Two servo horns in the ball shooter each carry something that stands square to the horn's face. One bracket should do both jobs; 20,000 a year.

Horn A is a 30 mm disc with six holes on a 20 mm circle. The bracket bolts to two neighbouring holes, 10 mm apart, and its leg points back past the disc's rim, toward the servo. It carries a springy paddle on two bolts, one above the other, 10 mm apart. A ball pushes the paddle with 3 N, 34 mm from the horn's face.

Horn B is a cross. The bracket takes the servo's centre screw and one bolt 10 mm out along an arm. It carries a light gate plate, square to that arm and 15 mm from the centre screw. The plate has four fastenings at the corners of a 10 mm square: 6.2 and 16.2 mm from the horn's face, in line with the arm and 10 mm to one side of it.

All fastenings are M3 with nuts, except the centre screw.

The two horns want different pairs of holes: side by side on the disc, and in line along the cross's arm. A foot with two rows of three holes serves both. The rows are 10 mm apart, at 5 and 15 mm from the corner, and the holes in a row are 5 apart. The disc takes the row at 15 mm, so that the leg passes 7.7 mm outside its rim. The leg repeats the idea with rows at 6.2 and 16.2 mm, for the paddle and the gate plate.

The outer holes of a row, 10 mm apart, make it 18.5 mm wide; the middle ones are spare, as neither job uses them. The holes are plain, 3.2 mm, since nuts are used.

I stamp it from 1 mm DC01 strip and nickel plate it. The paddle's push gives 3 x 34 = 102 N mm. Through a row of three holes, 8.9 mm of width is left, with a section modulus of 1.48 mm³: 69 MPa, half of what the softest DC01 yields at. The foot is 19 mm long and the leg 20.

The model, in CadQuery:

```python
"""Wide bracket: the outer corner on the y axis, the foot along +x, the leg up z. Horn B's face is at z = 0; horn A's is at z = 1, on the leg's side."""

import cadquery as cq

PITCH = 10  # hole grid
STEP = PITCH / 2
HOLE = 3.2  # for M3
SHEET = 1.2  # default for strip thickness; this part has its own below, and SHEET only places its leg's holes
WIDE = 18.5
LEG_CORNER = 1
WIDE_SHEET, WIDE_BEND_R = 1, 0.5
SHORT_LEG = 20
WIDE_FOOT = 19
SHORT_HOLES = [SHEET + STEP * k for k in (1, 2, 3)]
WIDE_HOLES = [STEP, STEP + PITCH]  # in the foot, which lies on a horn


def row(count, pitch=PITCH):
    """Places of a row of holes about its middle."""
    return [(k - (count - 1) / 2) * pitch for k in range(count)]


lines = row(3, STEP)

# L-shaped strip with its bend and rounded ends
bracket = (
    cq.Workplane("XZ", origin=(0, WIDE / 2, 0))
    .polyline([
        (0, 0),
        (WIDE_FOOT, 0),
        (WIDE_FOOT, WIDE_SHEET),
        (WIDE_SHEET, WIDE_SHEET),
        (WIDE_SHEET, SHORT_LEG),
        (0, SHORT_LEG),
    ])
    .close()
    .extrude(WIDE)
    .edges("|Z and >X").fillet(LEG_CORNER)
    .edges("|X and >Z").fillet(LEG_CORNER)
    .edges("|Y").edges(cq.selectors.NearestToPointSelector((WIDE_SHEET, 0, WIDE_SHEET)))
    .fillet(WIDE_BEND_R)
    .edges("|Y and <X and <Z").fillet(WIDE_BEND_R + WIDE_SHEET)
)

foot_holes = (
    cq.Workplane("XY")
    .pushPoints([(x, y) for x in WIDE_HOLES for y in lines])
    .circle(HOLE / 2)
    .extrude(WIDE_SHEET)
)
leg_holes = (
    cq.Workplane("YZ")
    .pushPoints([(y, z) for z in SHORT_HOLES[::2] for y in lines])
    .circle(HOLE / 2)
    .extrude(WIDE_SHEET)
)

result = bracket.cut(foot_holes).cut(leg_holes)
```
